A robot arm's hollow forearm has a hatch through which an instructor threads a servo lead. This lid closes it. From the hatch's centre, the opening measures 16 mm along the arm and 8.4 mm across. The flat round it is 35 mm long and 14 mm wide, with pilots for 2.2 mm tapping screws 12 mm to either side along the arm. Only fingers and the lead press on the lid. The yearly need is 300.

With almost no load, the lid only has to find its place and come off easily. It is a PLA plate of 32 x 13 mm, 1.6 mm thick, which stays 0.5 mm inside the arm's sides so that no edge catches a finger. The corners are rounded and the outer rim is chamfered.

A raised pad underneath, 15.7 x 8.1 mm and 1.2 mm deep, drops into the opening with 0.15 mm a side. It centres the lid while the screws go in. The two 2.4 mm holes let the screws pass freely and bite only in the arm. It prints outer face down with the pad on top, so it needs no supports.

CAD program (CadQuery, mm):

```python
"""Forearm plate. Lid of the forearm's wire duct"""

import cadquery as cq

PLAY = 0.3  # between printed faces that slide
BEAM_HALF = 7
HATCH_L = 16
HATCH_W = 8.4
HATCH_T = 1.6
HATCH_SCREWS = [(-12, 0), (12, 0)]


plate = (
    cq.Workplane("XY")
    .box(2 * HATCH_L, 2 * BEAM_HALF - 1, HATCH_T, centered=(True, True, False))
    .edges("|Z")
    .fillet(2)
    .faces(">Z")
    .edges()
    .chamfer(0.5)
    .faces(">Z")
    .workplane(origin=(0, 0, 0))
    .pushPoints(HATCH_SCREWS)
    .hole(2 * 1.2)
)
plate = plate.union(
    cq.Workplane("XY").rect(HATCH_L - PLAY, HATCH_W - PLAY).extrude(-1.2)
)

result = plate
```
